Springs help a robot's lower arm carry its load. They pull through a rod, and this part joins the rod to a pin on the arm.

- Pull: 11 kN with the arm upright, an estimated 28 kN at full reach, repeated with every stroke.
- The pin is 40 mm across. A bought needle bearing, 50 mm outside and 30 mm wide, runs on it between two seals of the same outside diameter, each 4 mm wide. The bearing's outer ring has a grease groove with a hole, halfway along.
- Along the pin there is 41 mm of room.
- The rod's shoulder bears on this part 70 mm from the pin's centre. Beyond the shoulder the rod's end is 26 mm long: a 5 mm neck, then an M20 thread. It must not unscrew.
- The bearing must be greased from outside.
- Yearly need: 60.

The 28 kN passes from a thread into a ring, so I mill both from one block of C45 and avoid a weld in a pulsing load path.

The eye is 40 mm wide, which holds bearing and seals, 38 mm together, and leaves a millimetre beside it on the pin. The ring is 76 mm across round a bore of 49.98 mm, a press fit for the 50 mm bearing. Each end of the bore has a 0.8 mm lead-in chamfer, because a seal is pressed in from each end. With a chamfer at one end only, the second seal would go in over a sharp edge, which could cut it. The ring's two sides are 13 x 40 mm each, so the mean stress is 28,000 / 1,040 = 27 MPa. That is low, because the ring also bends and the load repeats.

The shank is 40 mm square. It meets the ring in 20 mm fillets, where a sharp corner would start a crack. An M20 thread 30 mm deep takes the rod, and a 5 mm cross hole, drilled through eye and rod together once the rod is tight, takes a pin that locks it. An M8 thread through the far end of the ring leads grease straight to the bearing. Two set-ups on a five-axis mill finish the milling, threads included; then the part is blackened.

The part in build123d (millimetres):

```python
"""Rod eye."""

from collections import namedtuple
from build123d import *

PITCH = {3: 0.5, 4: 0.7, 5: 0.8, 6: 1, 8: 1.25, 10: 1.5, 12: 1.75, 16: 2, 20: 2.5}
LEAD_IN = 0.8
BEARING_FIT = 0.02
GREASE_THREAD = 8
EYE_W = 40
EYE_R = 38
EYE_SHANK = 70
EYE_BORE = 50
ROD_PIN = (5, 20)
X, Y, Z = Vector(1, 0, 0), Vector(0, 1, 0), Vector(0, 0, 1)
CUT = Mode.SUBTRACT
Holes = namedtuple("Holes", "at out d depth kind fine", defaults=["clear", 0])
Seat = namedtuple("Seat", "at out d high hole boss mouth", defaults=[0, 0, 0])
Flat = namedtuple("Flat", "plane corners high")


def facing(at, out, x=None):
    return Plane(origin=at, z_dir=out, x_dir=x or (X if abs(out.X) < 0.9 else Y))


def outline(corners):
    """A sketch through corners (u, v) or (u, v, radius)."""
    points = [c[:2] for c in corners]
    clockwise = sum(a[0] * b[1] - a[1] * b[0] for a, b in zip(points, points[1:] + points[:1])) < 0
    with BuildSketch() as sketch:
        Polygon(*(points[::-1] if clockwise else points), align=None)
        for u, v, *r in corners:
            if r and r[0]:
                fillet(sketch.vertices().sort_by_distance((u, v, 0))[0], r[0])
    return sketch.face()


def slab(corners, high, plane=Plane.XY, draft=0, edge=0, mode=Mode.ADD):
    """Extrudes an outline from a plane, with draft and a rounded far edge."""
    with BuildPart() as lump:
        extrude(plane * (outline(corners) if isinstance(corners, list) else corners), high, dir=plane.z_dir, taper=draft)
        if edge:
            fillet(lump.faces().sort_by(Axis(plane.origin, plane.z_dir))[-1].edges(), edge)
    add(lump.part, mode=mode)


def turned(profile, plane=Plane.XY, mode=Mode.ADD):
    """Revolves corners (r, z) or (r, z, radius) about a plane's normal."""
    revolve(plane * (Plane.XZ * outline(profile)), Axis(plane.origin, plane.z_dir), mode=mode)


def sleeve(d, bore, z0, z1, lead=0):
    """The profile of a ring or pin, with lead-in chamfers."""
    r, b = d / 2, bore / 2
    outer = [(r - lead, z0), (r, z0 + lead), (r, z1 - lead), (r - lead, z1)] if lead else [(r, z0), (r, z1)]
    return outer + ([(b + lead, z1), (b, z1 - lead), (b, z0 + lead), (b + lead, z0)] if lead and b else [(b, z1), (b, z0)])


def drilled_depth(holes):
    return holes.depth + (3 * PITCH[holes.d] if holes.kind == "tap" else 0)


def hole_profile(holes):
    r, deep = holes.d / 2, drilled_depth(holes)
    core = r - PITCH[holes.d] / 2 if holes.kind == "tap" else r
    point = 0.6 * core if holes.kind in ("tap", "ream") else 0
    mouth = [(r + LEAD_IN + 1, 1), (r, -LEAD_IN)] if "ream" in holes.kind else [(r, 1)]
    return [(0, 1), *mouth, (r, -holes.depth), *([(core, -holes.depth), (core, -deep)] if core < r else []), (0, -deep - point)]


def seat_profile(seat):
    r, b, top = seat.d / 2, seat.boss / 2, seat.high
    if seat.mouth and b:
        return [(b, 0), (r, 0), (r, top + 1), (b - LEAD_IN, top + 1), (b - LEAD_IN, seat.mouth), (b, seat.mouth - LEAD_IN)]
    if seat.mouth:
        return [(0, 0), (r, 0), (r, seat.mouth - LEAD_IN), (r + LEAD_IN + 0.5, seat.mouth + 0.5), (0, seat.mouth + 0.5)]
    return sleeve(seat.d, seat.boss, 0, top + 1)


def machine(features):
    """Cuts a piece's flats, seats and holes."""
    cutters = []
    for f in features.values():
        with BuildPart() as cutter:
            if isinstance(f, Flat):
                slab(f.corners, f.high + 1)
            else:
                turned(hole_profile(f) if isinstance(f, Holes) else seat_profile(f))
        planes = [f.plane] if isinstance(f, Flat) else [facing(p, f.out) for p in f.at]
        cutters += [plane * cutter.solid() for plane in planes]
    if cutters:
        add(cutters, mode=CUT)


ROD_EYE_CUTS = {
    "bush bore": Seat([Z * (-EYE_W / 2 - 0.5)], Z, EYE_BORE - BEARING_FIT, EYE_W + 0.5, mouth=EYE_W + 0.5),
    "nipple": Holes([X * EYE_R], X, GREASE_THREAD, EYE_R - EYE_BORE / 2 + 1, "tap through"),
    "rod thread": Holes([X * -EYE_SHANK], -X, 20, 30, "tap"),
    "cross pin": Holes([Vector(ROD_PIN[1] - EYE_SHANK, 0, EYE_W / 2)], Z, ROD_PIN[0], EYE_W + 1)}

with BuildPart() as eye:
    with BuildSketch() as shape:
        Circle(EYE_R)
        Rectangle(EYE_SHANK, EYE_W, align=(Align.MAX, Align.CENTER))
        fillet(shape.vertices().filter_by(lambda v: -EYE_SHANK + 1 < v.X < 0), 20)
    extrude(amount=EYE_W / 2, both=True)
    machine(ROD_EYE_CUTS)
    # The bore's cutter chamfers its upper end; this cone gives the lower end the same lead-in, for the second seal
    r, low = (EYE_BORE - BEARING_FIT) / 2, -EYE_W / 2
    turned([(0, low - 1), (r + LEAD_IN + 1, low - 1), (r - 1, low + LEAD_IN + 1), (0, low + LEAD_IN + 1)], mode=CUT)

result = eye.part
```
